We need the cover of a bench glue dispenser: deck, operator's panel and both sides, 200 a year. Measure x from the centreline, y back from the front, z up from the bench.

It stands on a floor at z 16.5, with M4 screws from below at x ±199, y 90, 290 and 490. The floor ends at y 2 in an edge turned up to z 33, and the cover's front hangs before that edge. A rear panel 420 wide closes it; its inner face is at y 523.5, with M4 at x ±199, z 34 and 126, and at x ±95, z 134. The deck rests on a plate at z 143.5. A 66 mm spindle collar comes through at (0, 286), with M4 screws 28 either way from it. A sensor bracket needs M4 threads at (-152.7, 438.7) and (-166.9, 452.9).

Controls: display (opening 163 x 85, bezel 172 x 94), three 22 mm buttons, a 22 x 28 rocker, a 43 mm gauge with three M3 on 53, an M30 regulator. It gets wiped, must be earthed, and lifts off forwards.

The cover has to come off in one piece with its controls, so I fold deck, panel, front lip and sides from one laser-cut blank of 1.5 mm DC01. A moulding tool makes no sense for 200 a year.

The panel leans back 33 degrees from upright above a 30 mm lip. That gives a slope 119 mm long, enough for the 94 mm bezel, and the controls face a seated operator. The sides turn in at the bottom, and 18 mm flanges meet the rear panel. They take clinch nuts in 5.4 mm holes, since sheet this thin can't hold a thread. The front lip needs no screws.

The corners close to 0.2 mm without welding, with relief cuts where bends meet. The deck hole is 67 mm, half a millimetre clear of the collar all round, and its screw holes are 4.8 mm to take up folding error. Powder coat stands the wiping; a masked spot on one bottom flange takes the earth stud.

CAD program (CadQuery, mm):

```python
"""Shell. Deck, panel, lip and both sides, folded from one blank."""

from math import cos, hypot, radians, sin, tan
import cadquery as cq

RIGHT = (1, 0, 0)
SIDES = (-1, 1)
CORNERS = [(-1, -1), (1, -1), (1, 1), (-1, 1)]
CLEARANCE = {3: 3.4, 4: 4.5, 5: 5.5, 6: 6.6, 8: 9}
CLINCH_HOLE = {3: 4.2, 4: 5.4, 6: 8.7}


def polar(r, angle, z=0):
    return (r * cos(radians(angle)), r * sin(radians(angle)), z)


BOX_W, BOX_D, BOX_H = 420, 525, 130
FOOT_H = 15
SHEET, BEND_R = 1.5, 1.5
LIP_H, PANEL_SLOPE = 30, 33
HALF_W = BOX_W / 2
DECK_Z = FOOT_H + BOX_H
LIP_Z = FOOT_H + LIP_H
PAN_Z = FOOT_H + SHEET
REAR_Y = BOX_D - SHEET
OUTER_R = SHEET + BEND_R
PANEL_RUN = (DECK_Z - LIP_Z) * tan(radians(PANEL_SLOPE))
PANEL_L = hypot(PANEL_RUN, DECK_Z - LIP_Z)
SEAM, RELIEF = 0.2, 2  # the corners are closed but not welded
FLANGE, FLANGE_HALF = 18, 188
FLANGE_SCREW = 11  # from the outside of the bend
BROW_HALF = HALF_W - 4
BROW_DROP = 3.5
SIDE_BEND_Y = PANEL_RUN + 2.5
SIDE_END_Y = REAR_Y - 2
RELIEF_Y = REAR_Y - OUTER_R - 1
RETURN_Y = (8, 515)
REAR_FLANGE_Z = (22, 138)
SPINDLE_Y = 286
UPPER_ROW, LOWER_ROW = 85, 25
AIR_X, STOP_X, POWER_X = 57, 120, 176
DISPLAY_AT = (-100, 56.5)
DISPLAY_CUTOUT = (163, 85)
BUTTON_HOLE = 22.3  # IEC 60947-5-1 D22
ROCKER_CUTOUT = (22, 28)
GAUGE_HOLE = 43
GAUGE_PCD = 53
REGULATOR_HOLE = 30.5
GAUGE_SCREWS = [polar(GAUGE_PCD / 2, a)[:2] for a in (90, 210, 330)]
BUTTONS = [(STOP_X, LOWER_ROW), (POWER_X, LOWER_ROW), (STOP_X, UPPER_ROW)]
PANEL_HOLES = [(AIR_X, UPPER_ROW, GAUGE_HOLE), (AIR_X, LOWER_ROW, REGULATOR_HOLE), *[(*at, BUTTON_HOLE) for at in BUTTONS],
               *[(AIR_X + x, UPPER_ROW + s, CLEARANCE[3]) for x, s in GAUGE_SCREWS]]
PANEL_WINDOWS = [(*DISPLAY_AT, *DISPLAY_CUTOUT), (POWER_X, UPPER_ROW, *ROCKER_CUTOUT)]
DECK_SCREWS = [(28 * i, 28 * j) for i, j in CORNERS]
COLLAR_D = 66
SENSOR_R, SENSOR_ANGLE = 200, 135  # about the spindle
SENSOR_SCREW_Y = (16, 36)
SENSOR_SCREWS = [(x, SPINDLE_Y + y) for x, y, _ in (polar(SENSOR_R + back, SENSOR_ANGLE) for back in SENSOR_SCREW_Y)]
REAR_SIDE_SCREWS = [(i * (HALF_W - FLANGE_SCREW), z) for i in SIDES for z in (34, 126)]
REAR_TOP_SCREWS = [(95 * i, DECK_Z - FLANGE_SCREW) for i in SIDES]
PAN_SCREWS = [(i * (HALF_W - FLANGE_SCREW), y) for i in SIDES for y in (90, 290, 490)]
SHELL_EARTH_AT = (HALF_W - FLANGE_SCREW, 125)
DECK_HOLES = [(0, SPINDLE_Y, COLLAR_D + 1), *[(x, SPINDLE_Y + y, CLEARANCE[4] + 0.3) for x, y in DECK_SCREWS],
              *[(*at, CLINCH_HOLE[4]) for at in SENSOR_SCREWS]]
RETURN_HOLES = [*[(*at, CLINCH_HOLE[4]) for at in PAN_SCREWS], (*SHELL_EARTH_AT, 4)]


def pierce(holes, plane, z0, z1):
    """Round holes (x, y, diameter) through a sheet."""
    pattern = cq.Workplane(plane).workplane(offset=z0)
    for x, y, d in holes:
        pattern = pattern.moveTo(x, y).circle(d / 2)
    return pattern.extrude(z1 - z0)


def bent(line, plane, z0, z1, thickness=SHEET, radius=BEND_R):
    """A sheet whose middle follows the line, with a bend at each corner."""
    section = cq.Workplane(plane).workplane(offset=z0)
    there = [cq.Vector(*p) for p in line]
    # up the left side of the line, then back along the other
    for i, way in enumerate((there, there[::-1])):
        runs = [(b - a).normalized() for a, b in zip(way, way[1:])]
        lefts = [cq.Vector(-d.y, d.x) * (thickness / 2) for d in runs]
        start = way[0] + lefts[0]
        section = section.lineTo(start.x, start.y) if i else section.moveTo(start.x, start.y)
        for k, corner in enumerate(way[1:-1]):
            setback = (radius + thickness / 2) * tan(runs[k].getAngle(runs[k + 1]) / 2)
            a = corner - runs[k] * setback + lefts[k]
            b = corner + runs[k + 1] * setback + lefts[k + 1]
            section = section.lineTo(a.x, a.y).tangentArcPoint((b.x, b.y), relative=False)
        end = way[-1] + lefts[-1]
        section = section.lineTo(end.x, end.y)
    return section.close().extrude(z1 - z0)


PANEL_PLANE = cq.Plane((0, 0, LIP_Z), RIGHT, (0, -cos(radians(PANEL_SLOPE)), sin(radians(PANEL_SLOPE))))


def side_front_y(z):
    """The sloping front edge of a side wall, one seam behind the panel."""
    return (z - LIP_Z) * tan(radians(PANEL_SLOPE)) + (SHEET + SEAM) / cos(radians(PANEL_SLOPE))


SIDE_KNEE_Z = LIP_Z - (SHEET + SEAM) * tan(radians(PANEL_SLOPE / 2))
SIDE_TOP_Z, SIDE_BOTTOM_Z = DECK_Z - OUTER_R - 1, PAN_Z + OUTER_R + 1

mid = SHEET / 2
knee = (mid, LIP_Z - mid * tan(radians(PANEL_SLOPE / 2)))
brow = (PANEL_RUN + mid * tan(radians(45 - PANEL_SLOPE / 2)), DECK_Z - mid)
under_brow = PANEL_PLANE.toWorldCoords((0, PANEL_L - BROW_DROP, -mid))

side_outline = (
    cq.Workplane("YZ")
    .polyline([(RETURN_Y[0], PAN_Z), (RETURN_Y[1], PAN_Z), (RETURN_Y[1], SIDE_BOTTOM_Z), (RELIEF_Y, SIDE_BOTTOM_Z),
               (RELIEF_Y, REAR_FLANGE_Z[1] + RELIEF), (SIDE_END_Y, REAR_FLANGE_Z[1] + RELIEF), (SIDE_END_Y, DECK_Z), (SIDE_BEND_Y, DECK_Z),
               (SIDE_BEND_Y, SIDE_TOP_Z), (side_front_y(SIDE_TOP_Z), SIDE_TOP_Z), (SHEET + SEAM, SIDE_KNEE_Z), (SHEET + SEAM, SIDE_BOTTOM_Z),
               (RETURN_Y[0], SIDE_BOTTOM_Z)])
    .close()
    .extrude(BOX_W)
)
deck_corner = cq.Workplane("XY", origin=(FLANGE_HALF + RELIEF, RELIEF_Y, DECK_Z - SHEET)).box(
    BROW_HALF - FLANGE_HALF - RELIEF, SIDE_END_Y - RELIEF_Y, SHEET, centered=False)
side = (
    bent([(BROW_HALF, DECK_Z - mid), (HALF_W - mid, DECK_Z - mid), (HALF_W - mid, PAN_Z + mid), (HALF_W - FLANGE, PAN_Z + mid)], "XZ", -BOX_D, 0)
    .intersect(side_outline)
    .union(bent([(HALF_W - mid, RELIEF_Y), (HALF_W - mid, REAR_Y - mid), (HALF_W - FLANGE, REAR_Y - mid)], "XY", *REAR_FLANGE_Z))
    .union(deck_corner)
)

windows = cq.Workplane(PANEL_PLANE).workplane(offset=-SHEET - 0.1)
for x, s, w, h in PANEL_WINDOWS:
    windows = windows.moveTo(x, s).rect(w, h)
windows = windows.extrude(SHEET + 0.2)

shell = (
    bent([(mid, FOOT_H), knee, (under_brow.y, under_brow.z)], "YZ", -HALF_W, HALF_W)
    .union(bent([(under_brow.y, under_brow.z), brow, (RELIEF_Y, DECK_Z - mid)], "YZ", -BROW_HALF, BROW_HALF))
    .union(bent([(RELIEF_Y, DECK_Z - mid), (REAR_Y - mid, DECK_Z - mid), (REAR_Y - mid, DECK_Z - FLANGE)], "YZ", -FLANGE_HALF, FLANGE_HALF))
    .union(side)
    .union(side.mirror("YZ"))
    .cut(pierce(DECK_HOLES, "XY", DECK_Z - SHEET, DECK_Z))
    .cut(pierce(RETURN_HOLES, "XY", PAN_Z, PAN_Z + SHEET))
    .cut(pierce([(*at, CLINCH_HOLE[4]) for at in REAR_SIDE_SCREWS + REAR_TOP_SCREWS], "XZ", -REAR_Y, SHEET - REAR_Y))
    .cut(pierce(PANEL_HOLES, PANEL_PLANE, -SHEET - 0.1, 0.1))
    .cut(windows)
)

result = shell
```
